- Upper rear member of a vibration isolation table's stand. It ties the rear legs together and carries air hoses and a levelling valve.
- It spans 1,600 mm between the legs, centred on their 100 mm wide sides, its top flush with theirs. The leg caps lie on its last 15 mm at each end.
- Positions along it run from the middle, plus to the right seen from the front.
- Hose clips, one M3 screw each. On top at 620, 310, 0 and -620, 3 mm in front of the centre line; on the front face at 560, 310, 60 and -560, 10 mm above it.
- Hose tees, two M3 screws 18 mm apart. On top at -300, 4 mm in front of the centre line; on the front face at -200, 9 mm above it.
- A 60 x 30 mm valve pad is welded on top at -85, flush with the rear face.
- Someone may stand on it: 1,000 N.
- The finished frame goes through a baking oven. 150 a year.

Hose fittings and the valve pad share the top, so it needs width as well as strength. I chose 50 mm square S235 tube with 3 mm walls, sawn to 1,600 mm. The pad takes the rear 30 mm of the top, and the supply hose runs in front of it.

A person in the middle gives 1,000 x 1,600/4/7,280 = 55 MPa with the ends taken as free to turn. That is at the weakest section, where a clip hole and the vent hole lie above each other. S235 yields at 235 MPa.

Nobody can reach inside a closed tube to hold a nut, so the fittings screw into the wall. Twelve M3 holes are tapped through it, six on top and six in front. The 3 mm wall gives each thread six turns.

The legs close both ends, so a 4 mm hole underneath vents the tube while it is welded and powder coated.

CAD program (FreeCAD, mm):

```python
"""Rear rail."""

import FreeCAD as App
import Part
from FreeCAD import Vector

LEG_X = 850
LEG_Y = 450
LEG = 100
LEG_Z, LEG_H = 105, 377
CAP_Z = LEG_Z + LEG_H
RAIL = 50
RAIL_R = 6
RAIL_WALL, VENT_D = 3, 4
UPPER_Z = CAP_Z - RAIL / 2
LONG_RAIL_L = 2 * LEG_X - LEG
TEE_HOLE = 9
CLIP_REACH = 10
RAIL_THREAD = 3


def pos(x, y, z=0):
    return App.Placement(Vector(x, y, z), App.Rotation())


def seat(origin, z=(0, 0, 1), x=(1, 0, 0)):
    z, x = Vector(*z), Vector(*x)
    return App.Placement(Vector(*origin), App.Rotation(x, z.cross(x), z, "ZXY"))


FLIP = App.Placement(Vector(0, 0, 0), App.Rotation(Vector(1, 0, 0), 180))
REAR_RAIL = pos(0, LEG_Y, UPPER_Z)
MAIN_Y = LEG_Y - 13
FEED_Y = LEG_Y - RAIL / 2
RIGHT_TEE_Y, MAIN_TEE_X, FEED_TEE_X = -200, -300, -200
MAIN_CLIP_PITCH = 310
FEED_CLIP_PITCH = 250
FEED_CLIP_X = 560
TEES = [seat((LEG_X, RIGHT_TEE_Y, CAP_Z), x=(0, -1, 0)), seat((MAIN_TEE_X, MAIN_Y, CAP_Z)), seat((FEED_TEE_X, FEED_Y, UPPER_Z), (0, -1, 0))]
REAR_CLIPS = [*(seat((k * MAIN_CLIP_PITCH, MAIN_Y, CAP_Z)) for k in (2, 1, 0, -2)),
              *(seat((x, FEED_Y, UPPER_Z), (0, -1, 0)) for x in (*(FEED_CLIP_X - k * FEED_CLIP_PITCH for k in (2, 1, 0)), -FEED_CLIP_X))]


def rail_threads(place, clips, tees):
    return [*((place.inverse() * clip * pos(0, CLIP_REACH), RAIL_THREAD) for clip in clips),
            *((place.inverse() * tee * pos(s * TEE_HOLE, TEE_HOLE), RAIL_THREAD) for tee in tees for s in (-1, 1))]


def rounded_bar(length, width, height, radius):
    """Bar along x, centred on the origin, with its long edges rounded."""
    bar = Part.makeBox(length, width, height, Vector(-length / 2, -width / 2, -height / 2))
    return bar.makeFillet(radius, [e for e in bar.Edges if e.BoundBox.XLength > length / 2])


length = LONG_RAIL_L
place = REAR_RAIL
clips = REAR_CLIPS
tees = TEES[1:]
height = RAIL

tube = rounded_bar(length, RAIL, height, RAIL_R)
tube = tube.cut(rounded_bar(length, RAIL - 2 * RAIL_WALL, height - 2 * RAIL_WALL, RAIL_R - RAIL_WALL))
for hole, d in [(pos(0, 0, -height / 2) * FLIP, VENT_D), *rail_threads(place, clips, tees)]:
    drill = Part.makeCylinder(d / 2, RAIL_WALL, Vector(0, 0, -RAIL_WALL))
    tube = tube.cut(drill.transformed(hole.toMatrix()))

result = tube
Part.show(result)
```
